Motor and gearbox of a conveyor roller form a still cartridge inside the turning tube. The casing holds them in line, pulls them together endwise and takes 2.9 N m from ring gear to shaft holder. Zero is the shaft holder's flange.

- Shaft holder: 42.04 mm across, 0 to 12 mm; ball pockets of 4 mm radius at 6 mm, at 0°, 120° and 240°.
- Rear bracket, 42.04 mm: starts at 36 mm; outer edge hollowed for a bead of 4 mm radius, 0.8 mm deep, centred at 35.5 mm.
- Stator, 41.9 mm: 58 to 108 mm.
- Front bracket, 42.04 mm: 108 to 124 mm.
- Ring gear, 41.95 mm: 124 to 154 mm; flutes of 4 mm radius at 60°, 180° and 300°.
- Output holder: 42.1 mm, round groove at 174.6 mm, flange at 180.6 mm.

The roller tube's bore is 45.3 mm; keep 0.5 mm of air. About 8 W of heat must get out. Dusty air, 0 to 40 °C. We build 100,000 a year.

Between the 42 mm parts and the 45.3 mm tube there is 1.65 mm a side. A 1 mm wall, 44 mm outside, leaves 0.65 mm of air; 1.5 mm would leave 0.15 mm and miss the limit. The thin wall is strong enough: 2,900 / (2 × π × 21.5² × 1) = 1 MPa in torsion.

Mild steel is chosen because it can be dented and rolled after assembly without cracking. The blank is plain drawn tube, sawn to 180.6 mm, with one straight bore for the whole stack.

Two beads, 0.8 mm deep, are then rolled in. One bears on the rear bracket and the other sinks into the output holder's groove, so the stack is clamped between them. Three dimples enter the ring gear's flutes and three the holder's pockets. At 2.9 N m each carries 2,900 / (3 × 21) = 46 N.

Heat leaves over 0.025 m² of surface. Across the air gap that costs an estimated 8 K.

CAD program (OpenSCAD, mm):

```openscad
// Casing. Its two beads draw motor and gearbox together; its stakes hold ring gear and shaft holder.

$fn = 96;
eps = 0.01;

STAKE_R = 4;  // the ball of the staking punch
STAKE_DEPTH = 0.8;
EDGE = 0.5;
MAIN_W = 7;
PAIR = 2 * MAIN_W;
FIRST_PIN_L = 16;
SECOND_PIN_L = 20;
THRUST_T = 1.5;
CASING_D = 44;
CASING_BORE = 42;
CASING_AT = 19;
CASING_STAKES = 3;
POCKET_Z = 6;
LUGS = 3;
FLUTE_ANGLE = 180 / LUGS;
STATOR_AT = 77;
STACK = 50;
REAR_L = 22;
FRONT_L = 16;
FIRST_W = 8;
SECOND_W = 10;
END_PLAY = 0.15;
PIN_SHORT = 0.5;  // pressed flush with a carrier's back, the pins end inside their planets
CARRIER_T = FIRST_PIN_L - FIRST_W + PIN_SHORT;
OUTPUT_T = SECOND_PIN_L - SECOND_W + PIN_SHORT;
CARRIER_L = OUTPUT_T + 2;
REAR_AT = STATOR_AT - REAR_L;
RING_AT = STATOR_AT + STACK + FRONT_L;
FIRST_AT = RING_AT + THRUST_T + END_PLAY;
CARRIER_AT = FIRST_AT + FIRST_W + END_PLAY;
SECOND_AT = CARRIER_AT + CARRIER_T + THRUST_T + END_PLAY;
OUTPUT_AT = SECOND_AT + SECOND_W + END_PLAY;
JOURNAL_AT = OUTPUT_AT + CARRIER_L;
NECK_AT = JOURNAL_AT + PAIR;
CASING_L = NECK_AT - CASING_AT;
RING_L = OUTPUT_AT - RING_AT;
CASING_ROWS = [
    [POCKET_Z, CASING_STAKES, 0],
    [RING_AT + RING_L / 2 - CASING_AT, CASING_STAKES, FLUTE_ANGLE]
];
CASING_BEADS = [REAR_AT - EDGE - CASING_AT, CASING_L - POCKET_Z];

// One row of stakes.
module stakes(diameter, z, count, angle = 0) {
    for (i = [0 : count - 1])
        rotate([0, 0, angle + 360 * i / count])
            translate([diameter / 2 + STAKE_R - STAKE_DEPTH, 0, z])
                sphere(STAKE_R, $fn = 48);
}

// The section of the room that a roller takes as it runs a bead round a tube.
module bead(diameter, z) {
    translate([diameter / 2 + STAKE_R - STAKE_DEPTH, z])
        circle(STAKE_R);
}

// What lies inside one face of a tube that is staked and beaded, longer by over at each end.
module staked(diameter, length, rows, beads = [], over = 0) {
    difference() {
        rotate_extrude()
            difference() {
                translate([0, -over])
                    square([diameter / 2, length + 2 * over]);
                for (z = beads)
                    bead(diameter, z);
            }
        for (row = rows)
            stakes(diameter, row[0], row[1], row[2]);
    }
}

module casing() {
    difference() {
        staked(CASING_D, CASING_L, CASING_ROWS, CASING_BEADS);
        staked(CASING_BORE, CASING_L, CASING_ROWS, CASING_BEADS, over = eps);
    }
}

casing();
```
